When the nose wheel of a small UAV catches a tuft, its steering head twists the front frame with 41 N m; two braces, one on each side, must pass this to the belly and to the next frame. The frames' facing sides are 96 mm apart. With z up from the pod's datum, the belly's inner face lies at 0.35 mm. The front frame is 9 mm thick, has a slot of 6.3 × 22.3 mm centred at z 35, and opens above z 54; the rear frame's lower bar ends at z 30. Nut flanges on the front frame leave free only the strip from 37.5 to 44.5 mm off the centre line. Petrol may drip here. Forty a year.

Each brace takes about 20 N m in its own plane, so a flat plate on edge is the right shape. It is laser-cut from 6 mm birch plywood and varnished against petrol. In the 7 mm strip between the nut flanges, 6 mm leaves half a millimetre on each side.

The front edge reaches z 52, just below the frame's opening. There the section is 6 × 51.6 mm, and 20.5 N m gives about 8 MPa, which is low for plywood. The top slopes down to z 28 at the back, so that the whole rear edge bears on the lower bar.

A tab 22 mm high passes through the full 9 mm of the front frame. It locates the plate and locks the joint against shear, while glue along the belly spreads the moment into the skin.

The part in build123d (millimetres):

```python
"""Nose knee. Takes the nose leg's moment from the nose frame back to the belly and the battery frame.

x = 0 is the middle of the plate, which stands 41 mm off the pod's centre line on either side; y runs aft, and z is the pod's.
"""

import math
from build123d import *

def tan(degrees):
    return math.tan(math.radians(degrees))


BOND = 0.1  # glue line
PLY = 6
PLY_THICK = 9
POD_WALL = 1.5
POD_DRAFT = 1.1  # belly and top fall away from the seam
POD_FRONT = -865
KEEL = -2
BATTERY_FRAME_Y = -760
KNEE_X, KNEE_TOP, KNEE_TAB_Z, KNEE_TAB = 41, (52, 28), 35, 22  # braces behind the nose frame


def belly(x):
    return KEEL + abs(x) * tan(POD_DRAFT)


front, back, low = POD_FRONT + PLY_THICK, BATTERY_FRAME_Y - BOND / 2, belly(KNEE_X + PLY / 2) + POD_WALL + BOND / 2
with BuildPart() as knee:
    with BuildSketch(Plane.YZ):
        Polygon((front, low), (back, low), (back, KNEE_TOP[1]), (front, KNEE_TOP[0]), align=None)
        with Locations((front, KNEE_TAB_Z)):
            Rectangle(2 * PLY_THICK, KNEE_TAB)
    extrude(amount=PLY / 2, both=True)

result = knee.part
```
